The hub joins a servo motor's plain shaft to the sun gear of its gearhead. Positions run rearward from the hub's front end, z = 0.

- Sun gear: shank 9.03 h6, 12 mm long from z = 0, with a flat 3.5 mm from the axis.
- Ball bearing: 17 mm bore, inner shoulder 21.6 mm, at z = 2.3 to 12.3, held in front by a 17 x 1 shaft circlip.
- Motor shaft: 9 mm, plain, from z = 14.8 rearward. It must be gripped without play, and released again, by one M4 x 12 cap screw at z = 24.8, 9 mm off the axis, worked from the side.
- Room: 35 mm bore up to z = 16.8 with a circlip reaching in to 26 mm, then 40 mm bore; the motor's face stands at z = 32.3.
- Torque: 1.1 N m peak, 1.5 N m when braked, reversing, at 4,350 rpm.
- 300 a year.

At 1.5 N m and a friction of 0.12, the jaws must press on the 9 mm shaft with 1.5/(0.12 x 0.009) = 1.4 kN. A tight M4 screw gives more than that, so one screw is enough.

The hub is turned from 42CrMo4. Its front bore is broached with a flat and takes the sun as a press fit. The 17.01 mm bearing seat is ground after the sun is in, because the sun swells it.

From z = 13.8 the bore is round, 9.02 mm, for the motor shaft. The clamp head is 32 mm across and 10 mm long, which leaves 4 mm all round. A 1 mm lengthwise slit splits it, and a 1 mm cross slit just ahead of the head frees the jaws. Both run past the bore. The screw head is sunk to 4.5 mm from the middle plane, and 7 mm of thread holds on the other side.

CAD program (CadQuery, mm):

```python
"""Input hub."""

import math

import cadquery as cq

EDGE = 0.3  # lead-in and edge break
K5 = 0.01
CLAMP_PLAY = 0.02
CLEARANCE = {3: 3.4, 4: 4.5}
B6003 = (17, 35, 10, 21.6)
CLIP_17 = (16.2, 1, 2.3, 3.8, 1.7)
CLIP_35 = (37, 1.5, 3.4, 5.4, 2.5)
CLIP_PLAY = 0.1
WASHER_T = 0.5
END_FLOAT = 0.1
OUT_FACE = 13
OUT_CARRIER_T = 6
IN_FACE = 8
IN_CARRIER_T = 3.5
CARRIER_BOSS_H = 0.5
SHANK_D = 9
SHANK_FLAT = 3.5
THRUST_DISC_T = 0.5
SPIGOT_H = 3
BEARING_SUNK = 0.5
FRONT_BEARING_Y = BEARING_SUNK - SPIGOT_H
SPACER_Y = FRONT_BEARING_Y + B6003[2]
REAR_BEARING_Y = SPACER_Y + CLIP_35[1]
OUT_BOSS_Y = REAR_BEARING_Y + B6003[2]
OUT_CARRIER_Y = OUT_BOSS_Y + CARRIER_BOSS_H
SHAFT_END_Y = OUT_CARRIER_Y + OUT_CARRIER_T
OUT_PLANET_Y = SHAFT_END_Y + WASHER_T
STAGE_DISC_Y = OUT_PLANET_Y + OUT_FACE + END_FLOAT
IN_CARRIER_Y = STAGE_DISC_Y + THRUST_DISC_T
IN_PLANET_Y = IN_CARRIER_Y + IN_CARRIER_T + WASHER_T
RING_END_Y = IN_PLANET_Y + IN_FACE + END_FLOAT
ADAPTER_Y = RING_END_Y + THRUST_DISC_T
HUB_Y = ADAPTER_Y
HUB_BEARING_Y = 54.5
HUB_END_Y = 82
HUB_COLLAR_D, COLLET_Y, SLIT, SLIT_SAW_D, CROSS_SLIT_END = 21, 66, 1, 50, 6  # both slits run past the bore
CLAMP_Y = 72
CLAMP_D = 32
CLAMP_ARM = 9
CLAMP_SEAT = 4.5
CLAMP_SCREW_Y = (CLAMP_Y + HUB_END_Y) / 2
M4_COUNTERBORE = 7.5
MOTOR_SHAFT_D = 9


def turned(points):
    """Solid turned about z from its half section (r, z)."""
    return cq.Workplane("XZ").polyline(points).close().revolve(360, (0, 0, 0), (0, 1, 0))


def flatted_hole(d, flat, depth):
    half_flat = math.sqrt((d / 2) ** 2 - flat**2)
    return (
        cq.Workplane("XY")
        .moveTo(flat, -half_flat)
        .threePointArc((-d / 2, 0), (flat, half_flat))
        .close()
        .extrude(depth)
    )


HUB_L, HUB_SEAT_END = HUB_END_Y - HUB_Y, HUB_BEARING_Y + B6003[2] - HUB_Y
CLAMP_Z, CLAMP_SCREW_Z, COLLET_BORE = CLAMP_Y - HUB_Y, CLAMP_SCREW_Y - HUB_Y, MOTOR_SHAFT_D + CLAMP_PLAY
COLLET_Z = COLLET_Y - HUB_Y
SEAT_R, COLLAR_R, CLAMP_R = (B6003[0] + K5) / 2, HUB_COLLAR_D / 2, CLAMP_D / 2
GROOVE_W = CLIP_17[1] + CLIP_PLAY

hub = turned([
    (0, 0),
    (SEAT_R - EDGE, 0),
    (SEAT_R, EDGE),
    (SEAT_R, HUB_SEAT_END),
    (COLLAR_R - EDGE, HUB_SEAT_END),
    (COLLAR_R, HUB_SEAT_END + EDGE),
    (COLLAR_R, CLAMP_Z),
    (CLAMP_R - EDGE, CLAMP_Z),
    (CLAMP_R, CLAMP_Z + EDGE),
    (CLAMP_R, HUB_L - EDGE),
    (CLAMP_R - EDGE, HUB_L),
    (0, HUB_L),
])

# circlip groove
hub = hub.cut(
    cq.Workplane("XY", origin=(0, 0, HUB_BEARING_Y - HUB_Y - GROOVE_W))
    .circle(B6003[1] / 2)
    .circle(CLIP_17[0] / 2)
    .extrude(GROOVE_W)
)

# flatted hole with its chamfered mouth, and the collet bore
hub = hub.cut(flatted_hole(SHANK_D, SHANK_FLAT, HUB_L))
hub = hub.cut(turned([(0, 0), (SHANK_D / 2 + EDGE, 0), (SHANK_D / 2, EDGE), (0, EDGE)]))
hub = hub.cut(turned([
    (0, COLLET_Z),
    (COLLET_BORE / 2, COLLET_Z),
    (COLLET_BORE / 2, HUB_L - EDGE),
    (COLLET_BORE / 2 + EDGE, HUB_L),
    (0, HUB_L),
]))

# frees the jaws
hub = hub.cut(
    cq.Workplane("XY", origin=(0, CLAMP_D / 2 - CROSS_SLIT_END, CLAMP_Z - SLIT))
    .box(CLAMP_D, CLAMP_D, SLIT, centered=(True, True, False))
)
hub = hub.cut(
    cq.Workplane("YZ", origin=(0, CLAMP_D / 2, CLAMP_Z - SLIT + SLIT_SAW_D / 2))
    .slot2D(CLAMP_D + SLIT_SAW_D, SLIT_SAW_D)
    .extrude(SLIT / 2, both=True)
)

# clamp screw: thread, clearance and counterbore
for d, x in ((4, -CLAMP_D / 2), (CLEARANCE[4], 0), (M4_COUNTERBORE, CLAMP_SEAT)):
    hub = hub.cut(
        cq.Workplane("YZ", origin=(x, CLAMP_ARM, CLAMP_SCREW_Z)).circle(d / 2).extrude(CLAMP_D)
    )

result = hub
```
